This is the plug-in end of a drone's arm whose upper rotor turns clockwise. It must align the arm, carry its load and keep salt water off the connector inside. The workshop needs 40 a year.

Datum: the joint face; "in" is toward the hull, "out" toward the motor.

- Hull socket: bore 24.6, clear to 51 in but for a 19.1 mm connector nose. At 32 in, a 2.5 mm key screw stands at 0° and a 4 mm pin at 180°, both reaching into the bore.
- O-ring 21 x 2, seated 8 in.
- Union nut: its thread must pass over the part, with an inner diameter of about 32.4. Its lip, bore 25.4, presses inward from 4 out.
- Arm tube: 25 x 22, starting 4 out, to be bonded.
- Connector: 19.3 across, from 25 to 39 in, located by a 2.65 mm lug at 27 in, 0°.
- Thrust: 55 N, 184 out.

The part fits between a socket, a nut and a tube on one axis, so it is turned from 6061 and then slotted. Anodising guards it against salt.

The pilot is 24.55 across and 48 long. Its 0.05 of play lets the motor end, 208 from the pilot's middle, move about 0.2 mm either way (0.05 x 208 / 48) before the nut is tight. A shoulder of 31.5 x 4 passes through the nut's thread and is caught by its lip. A plug of 21.8 x 30 leaves 0.1 of glue in the tube.

Two slots, 2.7 and 4.4 wide, take the key and the coding pin. Both stop more than 25 in, so the wall is unbroken from there past the O-ring. The key slot's end also seats the connector's lug.

The O-ring groove, 21.3 across, squeezes the cord by 17%. It leaves the thinnest section: 282 mm³ under 10.6 N m, 38 MPa, well below yield.

The model, in build123d:

```python
"""Ferrule."""

from build123d import *

PILOT_D, PILOT_L, FERRULE_BORE, SHOULDER_D, SHOULDER_T, PLUG_D, PLUG_L = 24.55, 48, 19.5, 31.5, 4, 21.8, 30
SEAL_Z, SEAL_W, SEAL_ROOT = -8, 3, 21.3  # groove for an O-ring 21 x 2
PILOT_WAIST = (22.3, -25, -13)
KEY_Z = -32
KEY_SLOT = 2.7
KEY_FLARE = 1.5
CODE_SLOT = 4.4
CODE_ANGLES = {"clockwise": 180, "counter": 270}
LUG_Z = -27


def revolved(*outline):
    """A round body from its (diameter, z) outline."""
    with BuildPart() as part:
        with BuildSketch(Plane.XZ):
            Polygon(*[(d / 2, z) for d, z in outline], align=None)
        revolve()
    return part.part


def turned_groove(d, z0, z1):
    add(revolved((d, z0), (d + 20, z0), (d + 20, z1), (d, z1)), mode=Mode.SUBTRACT)


CODE_END = KEY_Z + 0.5
PILOT_OUTSIDE = [(PILOT_D - 1.6, -PILOT_L), (PILOT_D, 0.8 - PILOT_L), (PILOT_D, 0), (SHOULDER_D, 0)]
PLUG_OUTSIDE = [(SHOULDER_D, SHOULDER_T), (PLUG_D, SHOULDER_T), (PLUG_D, SHOULDER_T + PLUG_L - 0.5), (PLUG_D - 1, SHOULDER_T + PLUG_L)]
hand = "clockwise"

with BuildPart() as part:
    add(revolved(*PILOT_OUTSIDE, *PLUG_OUTSIDE, (FERRULE_BORE, SHOULDER_T + PLUG_L), (FERRULE_BORE, -PILOT_L)))
    turned_groove(SEAL_ROOT, SEAL_Z - SEAL_W / 2, SEAL_Z + SEAL_W / 2)
    turned_groove(*PILOT_WAIST)
    for angle, width, end in ((0, KEY_SLOT, LUG_Z), (CODE_ANGLES[hand], CODE_SLOT, CODE_END)):
        with BuildSketch(Plane.YZ.rotated((0, 0, angle))):
            with Locations((0, -PILOT_L)):
                SlotCenterToCenter(2 * (PILOT_L + end), width, rotation=90)
                RegularPolygon(width / 2 + KEY_FLARE, 4)
        extrude(amount=15, mode=Mode.SUBTRACT)

result = part.part
```
